We need the whole-microlitre ring for the volume counter of a hand-held pipette: ten positions, 36° apart, read from the side through a window.

It turns freely on a 10.2 mm PA6 sleeve that also turns. Measure x upward from the tens ring's top face; the tenths ring starts at 6.9 mm. The housing is 8.4 mm from the axis.

Two eight-tooth PA6 pinions (module 0.7, 20°, 7 mm across) run on a parallel axle 9.8 mm away, a quarter turn from the window:

- The upper one has teeth from 5.6 mm up. It turns 90° per microlitre and must move this ring one digit.
- The lower one has all its teeth up to 1.0 mm and every second one up to 2.3 mm. This ring must turn it 90° once a turn, between 0 and 9, and otherwise hold it still.

Only friction loads the ring. It works at 4–40 °C. Quantity: 100,000 a year.

A 90° turn of the upper pinion passes two teeth. For that to be 36° here, the ring needs 20 teeth, and they sit at its upper end, 1.3 mm wide.

The lower end has only two teeth, so it turns the lower pinion by two teeth, or 90°, once a turn. Above them a smooth drum 15 mm across blocks the pinion's long teeth and locks it. A notch in the drum, 1.3 mm long and in line with the gap between the two teeth, lets a long tooth through during the carry.

Ten marks all alike couldn't show which digit is set, so the ring carries the digits 0 to 9, rising clockwise as seen from above, with the 7 in line with the notch. The window lies a quarter turn, or 2.5 digits, clockwise from the pinions, so the carry falls at 7 + 2.5 = 9.5, between 9 and 0. The digits lie on their sides, tops clockwise, so that the number reads upward from the tens ring: each is 1.8 mm wide along the axis, where the drum has 2.1 mm free between the locking teeth's track, which ends 3.3 mm above the ring's lower end, and the upper teeth, and 3 mm high round the ring.

They are laser-marked after moulding, with the ring located by its notch. That leaves the drum plain, so the mould can pull along the axis. It takes a black acetal made for laser marking, on which the digits come out light.

I chose moulded acetal because it slides well on the PA6 sleeve and pinions. The drafted bore narrows from 10.56 to 10.42 mm. That leaves at least 0.11 mm a side, so the turning sleeve does not grip the ring. A length of 6.7 mm leaves 0.1 mm at each end.

CAD program (CadQuery, mm):

```python
"""Units ring.

x = 0 is its lower end, 0.1 mm above the tens ring's top face. The window lies toward -Y, the pinions' axle toward -Z.
TENS_GEAR_X and UNITS_X are places along the whole pipette; only their difference counts here."""

import math
import cadquery as cq

PLAY, RUN = 0.1, 0.15  # a side, between mouldings that lie together and that run
RING_R = 7.5
RING_PITCH = 6.8
TENS_GEAR_X = 139.5
MODULE = 0.7
RING_TEETH = 20
TOOTH_WIDTH = 1.3
SECTOR = 1.1
LOCK = 1.3
TRACK = SECTOR + LOCK + 0.9  # this much of a ring stays smooth, for the carry pinion to lock on
UNITS_X = TENS_GEAR_X + TOOTH_WIDTH + PLAY
DRIVE_D = 10.2
TOOTH_ANGLE = 360 // RING_TEETH
RING_BORE = DRIVE_D / 2 + RUN


def turned(*corners):
    """Revolves an outline of (x, radius) about X."""
    return cq.Workplane("XY").polyline(corners).close().revolve(360, (0, 0, 0), (1, 0, 0))


def across(x):
    """A workplane of (y, z) at x."""
    return cq.Workplane("YZ", origin=(x, 0, 0))


def gear(module, count, angles, x0, x1, tip=None, shift=0.0):
    """Involute teeth of a wheel of count teeth, at the given angles, on its root circle, from x0 to x1."""
    pitch, pressure, backlash = module * count / 2, math.radians(20), 0.1 * module
    base, root, tip = pitch * math.cos(pressure), pitch - (1.25 - shift) * module, tip or pitch + module
    thickness = module * (math.pi / 2 + 2 * shift * math.tan(pressure)) - backlash

    def flank(r, side):
        roll = math.acos(min(base / r, 1))
        half = thickness / (2 * pitch) + math.tan(pressure) - pressure - math.tan(roll) + roll
        return r * math.cos(half), side * r * math.sin(half)

    middle = (base + tip) / 2
    tooth = (
        across(x0)
        .moveTo(*flank(base, 1))
        .lineTo(*flank(root - 0.2, 1))
        .lineTo(*flank(root - 0.2, -1))
        .lineTo(*flank(base, -1))
        .threePointArc(flank(middle, -1), flank(tip, -1))
        .threePointArc((tip, 0), flank(tip, 1))
        .threePointArc(flank(middle, 1), flank(base, 1))
        .close()
        .extrude(x1 - x0)
    )
    wheel = across(x0).circle(root).extrude(x1 - x0)
    for angle in angles:
        wheel = wheel.union(tooth.rotate((0, 0, 0), (1, 0, 0), angle))
    return wheel


def carry_teeth(body):
    # gives a ring, at its lower end, the two teeth that carry and the notch that frees the pinion
    notch = 270 + TOOTH_ANGLE
    angles = (notch - TOOTH_ANGLE / 2, notch + TOOTH_ANGLE / 2)
    tip = RING_R - 0.06
    gap = (
        across(SECTOR)
        .polyline([(0, 0), (8, -0.95), (8, 0.95)])
        .close()
        .extrude(LOCK)
        .rotate((0, 0, 0), (1, 0, 0), notch)
        .cut(gear(MODULE, RING_TEETH, angles, SECTOR, SECTOR + LOCK, tip))
    )
    return body.union(gear(MODULE, RING_TEETH, angles, 0, SECTOR, tip)).cut(gap)


def ring_gear(x):
    # the teeth by which the pinion moves a ring on
    angles = range(TOOTH_ANGLE // 2, 360, TOOTH_ANGLE)
    return gear(MODULE, RING_TEETH, angles, x, x + TOOTH_WIDTH, RING_R - 0.03)


drum = TENS_GEAR_X + RING_PITCH - UNITS_X
ring = turned((SECTOR, 0), (SECTOR, RING_R - 0.03), (TRACK, RING_R), (drum, RING_R - 0.02), (drum, 0))
ring = carry_teeth(ring)
# from TRACK up the drum stays plain, for the laser-marked digits 0 to 9; the 7 is in line with the notch
ring = ring.union(ring_gear(drum))
ring = ring.cut(
    turned((0, 0), (0, RING_BORE + 0.03), (drum + TOOTH_WIDTH, RING_BORE - 0.04), (drum + TOOTH_WIDTH, 0))
)

result = ring
```
